Background: the wrist of a small welding robot bends on one thin crossed roller bearing, set into the face of an aluminium drum. The bearing's outer ring has to be kept in its seat.

Requirements:
- Bearing outer ring: 86 mm outside, about 77 mm inside, standing 0.15 mm proud of the drum's face.
- The drum's face is 102 mm across.
- The moving half of the wrist has a 77 mm boss that turns inside the part, and a flat face 3.5 mm in front of the bearing ring. Nothing may touch either, screw heads included.
- Tilting moment on the bearing: up to 40 N m.
- The edge can be seen from outside.
- 400 pieces a year.

With only 3.5 mm between bearing and moving wrist, the holder must be thin and its screws flush. I use a ring laser-cut from 3 mm DC01 sheet, which leaves 0.5 mm to the moving face.

The 79 mm bore runs 1 mm clear of the turning boss and covers 3.5 mm of the bearing ring. The outside is 102 mm, flush with the drum's edge.

Six countersunk M3 screws sit on a 94 mm circle. Their heads are 6.7 mm across, so they fit between the bearing's edge and the rim of the ring. The countersink takes 1.7 of the 3 mm.

The ring tips about its outer edge, so at 40 N m the most loaded screw sees 4 × 40 / (6 × 0.0825) × 9.75 / 4 = 790 N. The sheet bends over 5.75 mm from bearing to screws, at about 30 MPa, so plain soft sheet is enough. It is painted white, since its edge shows.

CAD program (CadQuery, mm):

```python
"""Clamp ring."""

import cadquery as cq

CLEAR = {3: 3.4}
BORE, OUTSIDE, WIDTH = 79, 102, 3
SCREW, SCREW_CIRCLE, SCREW_COUNT, FIRST_SCREW = 3, 94, 6, 30


def sunk(body, size):
    """Clearance holes with the countersink of ISO 10642."""
    return body.cskHole(CLEAR[size], 2.24 * size, 90)


ring_blank = cq.Workplane("XY").circle(OUTSIDE / 2).circle(BORE / 2).extrude(WIDTH)

screws = (
    ring_blank.faces(">Z")
    .workplane(origin=(0, 0, 0))
    .polarArray(SCREW_CIRCLE / 2, FIRST_SCREW, 360, SCREW_COUNT)
)

result = sunk(screws, SCREW)
```
